- Takes return oil between a tilt actuator's valve and the manifold below it.
- Datum: the bottom of the manifold fitting's socket, which opens straight back.
- The valve's socket opens straight down. Its bottom lies 36 mm to the right of the datum, 138 mm back and 80 mm up.
- Both sockets are 14 mm deep, for 12 mm tube with cutting rings and union nuts.
- The actuator's round body, 128 mm across, lies overhead. Its axis runs fore and aft, 36 mm to the left and 104 mm up.
- Another tube enters the valve 26 mm farther back.
- Flow is 2.5 L/min; the pressure can rise to 10 MPa. Both ends are fixed in use. The valve, with its fitting, is lowered on to the tube once the tube is in the manifold.
- One is needed a year.

The ends point in different directions and are offset three ways, so the tube needs two bends in different planes. A hose this short would be hard to bend to fit.

From the manifold it runs 38 mm straight back, then slants right and slightly up to a point directly below the valve's socket, and finally rises into it. The slanting leg passes well under the actuator and keeps the tube to two bends, of about 25 and 75 degrees.

Both bends have a 30 mm radius. About 31 mm of straight tube remains at the manifold and 29 mm at the valve, so each end has its 14 mm in the socket and a similar length for the ring.

The tube is 12 × 1.5 mm steel. At 10 MPa its wall carries 30 MPa. It is painted.

The part in build123d (millimetres):

```python
"""Return tube."""

from functools import cache
from build123d import *

COLUMN_Y = -460
WEB_T = 6
WEB_OFFSETS = (-3, 23)
PAD_T = 10
HEAD_BLOCK = (148, 42, 66)
HEAD_BLOCK_Z = 1138
HEAD_WAY_UP = 24
HEAD_BLOCK_Y = COLUMN_Y + WEB_OFFSETS[0] - WEB_T / 2 - PAD_T
HEAD_PORT_XS = (36, 62)
TUBE_D = 12
TUBE_WALL = 1.5
TUBE_R = 30
FITTING_L = 30
SOCKET_L = 14
FEED_LEG = 38
FEED_KNEE_Z = 1190
AXIS_Z = 1266
HOUSING_BACK = -566
VANE_L = 66
VANE_FRONT_T = 10
VANE_COVER_T = 12
VANE_SPIGOT = 15
CHAMBER_Z = VANE_FRONT_T + VANE_SPIGOT
VANE_END = CHAMBER_Z + VANE_L + VANE_SPIGOT + VANE_COVER_T
VALVE_SEAT_T = 50
EAR_UNDER = -8
EAR_PORT_X = 72
EAR_PORT_PITCH = 26
Z = Vector(0, 0, 1)
CUT = Mode.SUBTRACT


def span(size):
    return -size / 2, size / 2


def bent(points, radius, section):
    """Bar or tube of a section, bent along a middle line that starts in XY."""
    with BuildLine() as middle:
        FilletPolyline(*points, radius=radius)
    line = Wire(middle.line.edges())
    sweep(Plane(origin=line @ 0, x_dir=Z, z_dir=line % 0) * section, path=line)


def tube_section():
    with BuildSketch() as face:
        Circle(TUBE_D / 2)
        Circle(TUBE_D / 2 - TUBE_WALL, mode=CUT)
    return face.sketch


EAR_PORTS = [(EAR_PORT_X, EAR_UNDER, VALVE_SEAT_T / 2 - z) for z in span(EAR_PORT_PITCH)]  # pressure and return
FEED_STARTS = [Vector(x, HEAD_BLOCK_Y - HEAD_BLOCK[2] - FITTING_L + SOCKET_L, HEAD_BLOCK_Z + HEAD_WAY_UP) for x in span(2 * HEAD_PORT_XS[0])]


def feed_path(k):
    """From the head manifold backward, across under the actuator, and up into the ear of its valve seat."""
    x, up, back = EAR_PORTS[k]
    knee, last = [Vector(x, HOUSING_BACK - VANE_END - back, z) - FEED_STARTS[k] for z in (FEED_KNEE_Z, AXIS_Z + up - FITTING_L + SOCKET_L)]
    return [(0, 0, 0), (0, -FEED_LEG, 0), tuple(knee), tuple(last)]


@cache
def make_return_tube():
    with BuildPart() as tube:
        bent(feed_path(1), TUBE_R, tube_section())
    return tube.part


result = make_return_tube()
```
